A robot finger swings sideways on a steel pin that passes through a cross-shaped shaft in its knuckle. The pin needs bearings in that shaft, one put in from each side. Distances are from the shaft's centre along the pin.

- The shaft has a through bore of 4.5 mm. Flats square to it lie 3.4 mm to each side of the centre.
- The pin is 3 mm in diameter. A shoulder on it, and another part on the far side, begin at 4.03.
- The swing is 20° each way, and slow.
- Each bearing takes about 300 N of radial load at the peak.
- Lubrication is for life, in a dry room.
- 200 a year are needed.

At 300 N in a 4.5 mm bore, a plain bush is the only bearing that fits. I use phosphor bronze, which suits a slow swing on a steel pin.

The body is 4.52 mm, a press fit of 0.02, with a tapered tip to start it. It enters the shaft by 2.8 mm, so the pair leave 1.2 mm free between them and can't meet before both are home. A flange 5.6 mm across and 0.6 mm thick stops each bush on its flat and ends at 4.0. The pin's shoulder and the part opposite then run on bronze, with 0.03 mm of play at each side.

The 3.03 mm bore runs the full length of 3.4 mm, flange included. The pressure is 300 / (3.03 × 3.4) = 29 MPa, acceptable for short peaks. Each bush is turned, reamed and parted off in one chucking.

CAD program (build123d, mm):

```python
"""Spread bush. Two carry the spread pin in the cross shaft, at 29 MPa at the peak."""

from build123d import *

PRESS = 0.02
FLOAT = 0.03
LEAD_IN = 0.3
PIN_D = 3
PIN_BORE = PIN_D + FLOAT
CROSS_FLAT = 3.4
CROSS_BORE = 4.5
COLLAR_END = 4


def outline(*corners):
    """A polygon; a corner's third number is its radius."""
    with BuildSketch() as sketch:
        points = [tuple(c[:2]) for c in corners]
        clockwise = sum((b[0] - a[0]) * (b[1] + a[1]) for a, b in zip(points, points[1:] + points[:1])) > 0
        Polygon(*points[::-1 if clockwise else 1], align=None)
        for u, v, r in (c for c in corners if len(c) == 3 and c[2]):
            fillet(sketch.vertices().sort_by_distance((u, v, 0))[0], r)
    return sketch.sketch


def turned(corners, mode=Mode.ADD):
    """Revolves a section of (radius, z)."""
    return revolve(Plane.XZ * outline(*corners), Axis.Z, mode=mode)


def pressed_end(d, tip, s):
    return [((d + PRESS) / 2 - 0.15, tip), ((d + PRESS) / 2, tip + s * LEAD_IN)]


SPREAD_BUSH = [*pressed_end(CROSS_BORE, 0.6, 1), ((CROSS_BORE + PRESS) / 2, CROSS_FLAT), (2.8, CROSS_FLAT), (2.8, COLLAR_END)]
section = SPREAD_BUSH
bore = PIN_BORE

with BuildPart() as bush:
    turned([*section, (bore / 2, section[-1][1]), (bore / 2, section[0][1])])

result = bush.part
```
